An outer-rotor motor needs a hub between shaft and magnet ring. Datum: the plane 2 mm behind the magnets' front ends, z forwards.

The shaft offers a ground land of 5.01 mm from z 3.5 to 7.5, then a 5.1 mm knurl up to the shoulder of its pinion at z 11.5. A bearing's inner ring, 7.6 mm outside, ends at z 3.5 and locates the hub.

The steel ring is 46 mm inside and 48.4 outside, and ends at z 4.6. In it lie 28 magnets, 4.2 mm wide and 1.2 thick, ending at z 2; they need even spacing. The stator, 43 mm across, ends at z 2 and its windings at z 3.5.

In front, a wall stands at z 5.9 with a 35 mm opening. From z 6.8 to 11.3 the hub turns inside a 12.5 mm bore. It carries 1.88 N m at 3,240 rpm. Keep it light. 2,000 a year.

Only 2.4 mm lies between windings and wall, so the hub is a thin disc: a 1.4 mm web with 0.5 mm free on either side. It is 6061-T6, turned with bore and ring seat in one chucking so that the magnets run true.

Six windows leave spokes 4 mm wide and 11.5 mm long. Treated as plain cantilevers, they see 16 N at the rim and 49 MPa at the root.

An 11 mm boss reaches forwards to the pinion and gives 8 mm of grip on the shaft. A 7 mm nose touches only the bearing's inner ring.

The steel ring presses on a knurled seat of 46.08 mm, against a 0.8 mm lip. Behind that seat, 28 notches of 4.25 mm are milled 2 mm deep into the rim. Each takes the end of a magnet, so the hub itself spaces them and no jig is needed.

The part in CadQuery (millimetres):

```python
"""Rotor hub."""

import cadquery as cq

gear_housing_l, motor_housing_l = 17.5, 27.7
base_flange_t = 1.3
cover_t = 1
rim_chamfer = 0.4
lead_in = 0.3
pilot_play = 0.05
yoke_press = 0.08
front_bearing = (35, 44, 5, 37.5)  # 6707-2RS
rotor_bearing = (5, 13, 4, 7.6)  # 695-ZZ
shaft_d = rotor_bearing[0]
shoulder_t = 0.8
seal_relief = 0.2
sun_w = 7
cage_l = 6.8
washer_t = 0.2
planet_float = 0.2
planet_room_h = cage_l + 2 * washer_t + planet_float
stator_d = 43
stack_h = 15
poles, air_gap, magnet_t, magnet_w, yoke_t = 28, 0.3, 1.2, 4.2, 1.2
yoke_bore = stator_d + 2 * (air_gap + magnet_t)
rotor_d = yoke_bore + 2 * yoke_t
hub_web_t, hub_lip_t, hub_rim_bore, hub_boss_d, hub_nose_d = 1.4, 0.8, 44, 11, 7
comb_h, magnet_play = 2, 0.05  # teeth on the hub's rim space the magnets
spokes, spoke_w, window_radii, window_corner = 6, 4, (8, 19.5), 2.2
base_z = cover_t
housing_z = base_z + base_flange_t
seam_z = housing_z + motor_housing_l
face_z = seam_z + gear_housing_l
front_bearing_z = face_z - shoulder_t - seal_relief - front_bearing[2]
flange_z = front_bearing_z - shoulder_t
planet_z = flange_z - (planet_room_h + cage_l) / 2
sun_z = planet_z + (cage_l - sun_w) / 2
stack_z = 9
web_z = 26
comb_z = stack_z + stack_h
hub_z = comb_z - comb_h
upper_bearing_z = 21.5

tower_z = upper_bearing_z + rotor_bearing[2]
web_top_z = web_z + hub_web_t
pilot_r = (yoke_bore - pilot_play) / 2
seat_r = (yoke_bore + yoke_press) / 2
rotor_hub_section = [
    (pilot_r - lead_in, hub_z), (pilot_r, hub_z + lead_in), (pilot_r, comb_z),
    (seat_r, comb_z + lead_in), (seat_r, web_top_z - hub_lip_t),
    (rotor_d / 2, web_top_z - hub_lip_t),
    (rotor_d / 2, web_top_z - lead_in), (rotor_d / 2 - lead_in, web_top_z),
    (hub_boss_d / 2, web_top_z),
    (hub_boss_d / 2, sun_z - rim_chamfer), (hub_boss_d / 2 - rim_chamfer, sun_z),
    (shaft_d / 2 + lead_in, sun_z), (shaft_d / 2, sun_z - lead_in), (shaft_d / 2, tower_z),
    (hub_nose_d / 2, tower_z), (hub_nose_d / 2, web_z),
    (hub_rim_bore / 2, web_z), (hub_rim_bore / 2, hub_z)]


def hub_windows():
    height = web_top_z - hub_z
    inner_r, outer_r = window_radii
    spoke_bars = (
        cq.Workplane("XY")
        .polarArray((inner_r + outer_r) / 2, 0, 360, spokes)
        .rect(outer_r - inner_r + 2, spoke_w)
        .extrude(height)
    )
    return (
        cq.Workplane("XY")
        .circle(outer_r)
        .circle(inner_r)
        .extrude(height)
        .cut(spoke_bars)
        .edges("|Z")
        .fillet(window_corner)
        .rotate((0, 0, 0), (0, 0, 1), 180 / spokes)
    )


# A pocket for the end of each magnet
magnet_pockets = (
    cq.Workplane("XY")
    .polarArray(hub_rim_bore / 2, 0, 360, poles)
    .rect(yoke_bore - hub_rim_bore + 1, magnet_w + magnet_play)
    .extrude(comb_h)
)

# The yoke's seat is knurled; the knurl is drawn smooth
hub = (
    cq.Workplane("XZ", origin=(0, 0, -hub_z))
    .polyline(rotor_hub_section)
    .close()
    .revolve(360, (0, 0, 0), (0, 1, 0))
    .cut(hub_windows())
    .cut(magnet_pockets)
)

result = hub
```
